A trailer jack hangs from a short horizontal pipe at the side of its square housing. Your part joins the two. The housing is 63.5 mm square with 6 mm corner radii and a thin wall, only 2.7 mm. The pipe is 63.5 mm outside with a 6 mm wall; its axis meets the housing's axis at right angles, and its root is to lie 37.75 mm from the housing's axis. Take the point where the axes cross as datum.

The housing pulls up with 35.6 kN along its own axis while the pipe is held, and rough roads shake the joint. The lock pin's chain is held by an M4 screw on one side, 46 mm above the datum and 9 mm toward the pipe. Everything gets welded and then coated. 30,000 a year.

The pull makes 35.6 kN × 37.75 mm = 1.34 kN·m at the pipe's root, too much for one flat 2.7 mm wall. So the part is a channel that wraps three faces of the housing and is welded to them. It is 115 mm tall, which brings the moment down to a couple of about 12 kN at its upper and lower edges.

It is 6 mm cold-forming S355MC, which fills the space between housing and pipe root. The inside bend radius of 6 mm follows the housing's corners and is one thickness, which this steel bends without cracking. A 0.3 mm gap each side lets it slip on before welding.

A progressive die pierces, trims and bends it. There is a 12 mm hole in the middle of the back. One flange is tapped M4 for the chain. That hole is off centre, so the welding jig must stop the part going on upside down.

The model, in CadQuery:

```python
"""Saddle."""

import cadquery as cq

OUTER = 63.5
SADDLE_T, SADDLE_R, SADDLE_L, SADDLE_DEPTH, SADDLE_GAP = 6, 6, 115, 39, 0.3
SADDLE_CORNER = 3
SADDLE_VENT = 12
SADDLE_X = -OUTER / 2 - SADDLE_T
SADDLE_Y = OUTER / 2 + SADDLE_GAP + SADDLE_T
ANCHOR_X, ANCHOR_UP, ANCHOR_THREAD = -9, 46, 4

pocket = (
    cq.Workplane("XY", origin=(-OUTER / 2, 0, 0))
    .box(SADDLE_DEPTH, OUTER + 2 * SADDLE_GAP, SADDLE_L, centered=(False, True, True))
    .edges("|Z and <X")
    .fillet(SADDLE_R)
)
vent = cq.Workplane("YZ").circle(SADDLE_VENT / 2).extrude(SADDLE_X)
anchor = (
    cq.Workplane("XZ")
    .center(ANCHOR_X, ANCHOR_UP)
    .circle(ANCHOR_THREAD / 2)
    .extrude(SADDLE_Y)
)

saddle = (
    cq.Workplane("XY", origin=(SADDLE_X, 0, 0))
    .box(SADDLE_DEPTH, 2 * SADDLE_Y, SADDLE_L, centered=(False, True, True))
    .edges("|Z and <X")
    .fillet(SADDLE_R + SADDLE_T)
    .cut(pocket)
    .faces(">X")
    .edges("|Y")
    .fillet(SADDLE_CORNER)
    .cut(vent)
    .cut(anchor)
)

result = saddle
```
